Task: the nut that draws a tapered steering stud into its arm and can then be locked.

The stud's thread is 7/16-20. The arm's face is flat, with a 12.6 mm hole where the stud comes through. Heights are from that face. A 3 mm cross hole in the stud lies at 10. A wire clip, 1.6 mm thick, goes straight through nut and stud there; its other leg springs in round the nut to an 18 mm diameter at a height of about 8 and must be caught so that it cannot swing up. The clip's hooked end needs an opening to drop into.

The nut is tightened to about 55 N m with a 3/4 inch spanner, then advanced to the next locking position, which should be a sixth of a turn away at most. It sees road salt. 100,000 a year.

Six slots give a locking position every 60°, and opposite slots line up with the stud's cross hole. They are 4 mm wide and cut 5.2 mm into the 12 mm height. Their floor is therefore at 6.8 mm, 1.7 below the hole's edge, which allows for the stud seating higher or lower in the arm. Below the floor the thread is unbroken.

A groove of 18 mm diameter, 2.4 mm wide, starts level with the slots' floor. The clip's sprung leg snaps into it, and its hook drops into a slot.

The hexagon is 19 mm across flats for the spanner. A 25 mm flange spreads the load around the 12.6 mm hole, and its conical top suits cold forming. The steel is 23MnB4, formed and pierced, tapped, milled for groove and slots, then hardened to carry the torque and zinc plated.

The model, in FreeCAD:

```python
"""Castle nut."""

import FreeCAD as App
import Part
from FreeCAD import Vector
from math import cos, radians, sin, tan

STUD_THREAD = 11.11
NUT_AF, NUT_H, FLANGE_D, FLANGE_T, FLANGE_EDGE = 19, 12, 25, 1.2, 0.4
FLANGE_H, FLANGE_LAND_D = 2, 22  # the flange's cone ends in a flat land round the hexagon
SLOTS, SLOT_W, SLOT_DEPTH = 6, 4, 5.2
CLIP_GROOVE_D, CLIP_GROOVE_W = 18, 2.4  # round the crown, level with the slots' floors
NUT_CHAMFER, NUT_INSET, NUT_SINK = 30, 0.1, 0.3


def slope(angle):
    return tan(radians(angle))


def turned(profile):
    """A solid of revolution about Z from (radius, height) points."""
    # drawn on the YZ plane, so that the seam falls in a slot
    points = [Vector(0, radius, z) for radius, z in profile]
    face = Part.Face(Part.makePolygon(points + points[:1]))
    return face.revolve(Vector(0, 0, 0), Vector(0, 0, 1), 360)


def hexagon(across, height):
    """A nut's body, its corners chamfered on both faces."""
    r = across / 2
    reach = r / 5
    drop = reach * slope(NUT_CHAMFER)
    envelope = turned(
        [(0, 0), (r - NUT_INSET, 0), (r + reach, drop), (r + reach, height - drop), (r - NUT_INSET, height), (0, height)]
    )
    corner = r / cos(radians(30))
    points = [Vector(corner * cos(radians(60 * i)), corner * sin(radians(60 * i)), 0) for i in range(6)]
    prism = Part.Face(Part.makePolygon(points + points[:1])).extrude(Vector(0, 0, height))
    return prism.common(envelope)


r, land = FLANGE_D / 2, FLANGE_LAND_D / 2
flange = turned([(0, 0), (r, 0), (r, FLANGE_T), (land, FLANGE_H), (0, FLANGE_H)])
rim = [e for e in flange.Edges if isinstance(e.Curve, Part.Circle) and abs(e.Curve.Radius - r) < 1e-6]
flange = flange.makeFillet(FLANGE_EDGE, rim)

bore_r = STUD_THREAD / 2
bore = turned(
    [
        (0, 0),
        (bore_r + NUT_SINK, 0),
        (bore_r, NUT_SINK),
        (bore_r, NUT_H - NUT_SINK),
        (bore_r + NUT_SINK, NUT_H),
        (0, NUT_H),
    ]
)
nut = hexagon(NUT_AF, NUT_H).fuse(flange).removeSplitter().cut(bore)

floor = NUT_H - SLOT_DEPTH
slot = Part.makeBox(NUT_AF / 2, SLOT_W, SLOT_DEPTH, Vector(NUT_AF / 4, -SLOT_W / 2, floor))
slots = [
    slot.rotated(Vector(0, 0, 0), Vector(0, 0, 1), 180 / SLOTS + i * 360 / SLOTS)
    for i in range(SLOTS)
]
clip_groove = turned(
    [
        (CLIP_GROOVE_D / 2, floor),
        (r, floor),
        (r, floor + CLIP_GROOVE_W),
        (CLIP_GROOVE_D / 2, floor + CLIP_GROOVE_W),
    ]
)

result = nut.cut(slots).cut(clip_groove).removeSplitter()
Part.show(result)
```
